A tension spring draws two robot rods together. At each of its ends, this part links the spring's hook to two steel side plates.

Datum: the axis of the plates' screws, which runs across the spring.

- Side plates: 1.2 mm thick, inner faces 14 mm apart, each held by one M3x6 screw on the datum axis.
- Spring: 2.2 mm wire, coils 9.8 mm inside, end loops drawn in to 5.8 mm inside. Its hook is centred 5 mm from the datum, toward the spring's middle.
- Pull: 73 N in service, 163 N while the rods are spread for fitting.
- Block and plates together must slide out through an opening 16.8 mm wide and 9.4 mm high. For the screws' heads it widens to 22.9 mm over the middle 6 mm of its height.
- No metal may rub against the spring's hook. Wet, with detergent, above food.
- 1800 a year.

The hook must not rub on metal and the loads are small, so I mill the block from acetal.

The body is 14 mm wide, to fill the space between the plates, 7 mm long, and 9 mm high to pass the opening. One M3 thread runs straight through it. Each screw reaches 4.8 mm into the plastic and carries half of the pull, 37 N in service, in shear.

A tongue 8 mm wide and 4 mm thick points into the spring. Its corner-to-corner size of 8.9 mm fits inside the 9.8 mm coils, and the 3.5 × 4 mm ahead of the eye, 5.0 mm corner to corner with its chamfers, fits inside the hook's 5.8 mm loop. The eye is 3 mm wide for the 2.2 mm wire. With sharp rims it would leave no play: the loop's radius is 2.9 mm inside and 5.1 mm outside, so through 4 mm of tongue the bent wire needs 5.1 − √(2.9² − 2²) = 3.0 mm. So both rims of the eye have a 0.5 mm chamfer on the side of the tongue's tip. The wire then needs 5.1 − √(2.9² − 1.5²) = 2.6 mm, which leaves 0.4 mm of play. A 90° cutter 3 mm across makes the chamfers, set 0.5 mm toward the tip, so that it clears the body and the strips beside the eye keep their width. At 163 N the two strips beside the eye carry 163/(2 × 2.5 × 4) = 8 MPa, and the 3.5 mm of material ahead of it shears with 6 MPa, both low for acetal. The tongue's end is rounded.

The part in OpenSCAD (millimetres):

```openscad
// Spring block. The spring's hook passes through the eye in the tongue; each of the two short screws bears 37 N, in shear.
// The origin is the middle of the spring; the datum, the screws' axis, runs along y at x = 29.5.

$fn = 96;
eps = 0.01;

BLOCK_X = 29.5;
BLOCK_L = 7;
BLOCK_W = 14;
BLOCK_H = 9;
TONGUE_L = 6.5;
TONGUE_W = 8;
TONGUE_T = 4;
TONGUE_R = 2;
HOOK_HOLE = 3;
SCREW_HOLE = 3;
EYE_CHAMFER = 0.5;  // gives the bent wire 0.4 mm of play; between sharp rims it has none
SPRING_L = 2 * BLOCK_X - BLOCK_L;
HOOK_X = (SPRING_L - HOOK_HOLE) / 2;

module block_plan() {
    length = BLOCK_L / 2 + TONGUE_L;
    translate([BLOCK_X - length, -TONGUE_W / 2])
        offset(r = TONGUE_R) offset(delta = -TONGUE_R)
            square([length, TONGUE_W]);
}

difference() {
    union() {
        translate([BLOCK_X, 0, 0])
            cube([BLOCK_L, BLOCK_W, BLOCK_H], center = true);
        translate([0, 0, -TONGUE_T / 2])
            linear_extrude(TONGUE_T) block_plan();
    }

    // Both rims of the eye are chamfered toward the tip, by a 90 degree cutter as wide as the eye
    for (s = [-1, 1])
        translate([HOOK_X - EYE_CHAMFER, 0, s * TONGUE_T / 2])
            rotate([90 + 90 * s, 0, 0])
                translate([0, 0, -eps])
                    cylinder(h = HOOK_HOLE / 2 + eps, r1 = HOOK_HOLE / 2 + eps, r2 = 0);

    // The eye is tangent to the block's face, so it turns a flat to it, not a corner
    translate([HOOK_X, 0, 0])
        rotate([0, 0, 180 / $fn])
            cylinder(h = 2 * BLOCK_H, d = HOOK_HOLE, center = true);

    translate([BLOCK_X, 0, 0])
        rotate([90, 0, 0])
            cylinder(h = 2 * BLOCK_W, d = SCREW_HOLE, center = true);
}
```
